- Bearing and end stop of a drone's folding plastic arm; bonded in its barrel. Datum: barrel foot on the hinge axis, heights upward.
- Barrel: 14.1 mm bore at the foot; 10.75 mm socket at 11.5–13.4. The arm's 8.9 mm wide channel is open below out to 13.2 mm and must be shut.
- 1.3 mm wires circle the sleeve at 4.5–11.5: stay within 11.1 mm diameter there.
- Fixed pin: 3.97 mm; its shim bears at 13.4.
- Fixed flange: 9.3 mm journal up to 1.3. Stop 5.7–6.9 mm from the axis, 32° wide, 1.6 high, pointing away from the arm at mid-fold. Travel 110°.
- Cam sliding at 1.8–4.7: 8.2 mm body, six splines 9.1 mm across, the pair along the arm 2.98 wide, the others 1.88. An 8 mm spring above it pushes up to 130 N against a seat at 12.2.
- Loads: 10 N lift, or 13 N sideways by hand, 158 mm out.
- 40,000 a year.

A sideways push of 13 N at 158 mm is 2.05 N m. At the stop, 6.3 mm from the axis, that is 326 N on 1.2 × 1.6 mm, or 170 MPa. Plastic can't take this, so the sleeve is stainless 420, hardened. Splines, notch and tongue would be slow to mill 40,000 times a year, so it is metal injection moulded, and only the two bearing bores are ground.

Those bores are 9.4 mm at the mouth and 4.0 mm in the top web, about 12 mm apart. Lift loads each with 10 × 158 / 12 = 130 N. The 1.2 mm web also seats the spring.

The notch spans 142°: the 110° of travel plus the 32° stop. Six slots guide the cam, and the wide pair sets its angle.

Outside, a 14.0 mm foot and the tapered top are bonded in the barrel. Between them the body is 10.9 mm or less, which leaves the wires their ring. A tongue 13 mm long shuts the channel.

CAD program (OpenSCAD, mm):

```openscad
// Hinge sleeve.

$fn = 96;
eps = 0.01;

GLUE_GAP = 0.05;
FOLD = 110;
ARM_HALF = 5.5;
ARM_WALL = 1.05;
ARM_DRAFT = 0.8;
BARREL_D = 16;
// a steel sleeve; its foot fills the barrel's mouth, and its tongue the beam's
SLEEVE_D = 10.9;
SLEEVE_FOOT = 3.2;
SLEEVE_TONGUE = [13, 1.8];
WEB = [12.2, 13.4];
BORE_D = 8.4;
MOUTH_D = 9.4;
JOURNAL_TOP = 1.3;
SPLINES = [3.1, 2, 2];  // widths of three opposite pairs: the wide pair, in line with the lobes, clocks the cam
PIN_D = 4;
PLATE_TOP = -0.15;
STOP_HALF = 16;
STOP_TOP = 1.6;
STOP_R = [5.7, 6.9];
CAM_RISE = 1.3;
CAM_TOP = 21.5;
CAM_FLANK = 24;
CAM_BODY = 2.2;
CAM_LIFT = CAM_RISE * (1 - (FOLD / 2 - 2 * CAM_TOP) / CAM_FLANK);  // at either stop the cam stands halfway, 12 degrees, up its flank
FOLLOWER_FACE = PLATE_TOP + CAM_LIFT + CAM_RISE;

reach = SLEEVE_TONGUE[0];
thick = SLEEVE_TONGUE[1];
mouth = BARREL_D - 2 * ARM_WALL + 0.22;

// A rounded oblong, centred on at, narrowing by its draft.
module pad(wide, long, r, at, high, draft) {
    hull()
        for (i = [-1, 1], j = [-1, 1])
            translate([at[0] + i * (wide / 2 - r), at[1] + j * (long / 2 - r), 0])
                cylinder(h = high, r1 = r, r2 = r - high * tan(draft));
}

// A round boss or hole of diameter d at start, narrowing by its draft.
module post(d, start, end, draft = 0) {
    high = end - start;
    translate([0, 0, start])
        cylinder(h = high, r1 = d / 2, r2 = d / 2 - high * tan(draft));
}

// Part of a ring, centred on -x: a stop, or the notch that it runs in.
module fold_sector(half, outside, inside, z, high) {
    rotate([0, 0, 180 - half])
        rotate_extrude(angle = 2 * half)
            translate([inside, z])
                square([outside - inside, high]);
}

module splined(root_d, tip_d) {
    intersection() {
        for (k = [0 : len(SPLINES) - 1])
            rotate(180 * k / len(SPLINES))
                square([tip_d + 1, SPLINES[k]], center = true);
        circle(d = tip_d);
    }
    circle(d = root_d);
}

difference() {
    union() {
        post(SLEEVE_D, 0, WEB[1], draft = 0.6);
        post(mouth - 2 * GLUE_GAP, 0, SLEEVE_FOOT, draft = ARM_DRAFT);
        pad(reach, 2 * (ARM_HALF - ARM_WALL - GLUE_GAP - 0.02), 0.6, [reach / 2, 0], thick, ARM_DRAFT);
    }
    post(MOUTH_D, -eps, JOURNAL_TOP + 0.15);
    post(BORE_D, JOURNAL_TOP, WEB[0], draft = 0.5);
    post(PIN_D, -eps, WEB[1] + eps);
    translate([0, 0, JOURNAL_TOP])
        linear_extrude(FOLLOWER_FACE + CAM_BODY + CAM_RISE - JOURNAL_TOP)
            splined(BORE_D - 1, MOUTH_D - 0.2);
    fold_sector(FOLD / 2 + STOP_HALF, 10, STOP_R[0] - 0.2, -1, STOP_TOP + 1.2);  // the ends of this notch meet the fold stop
}
```
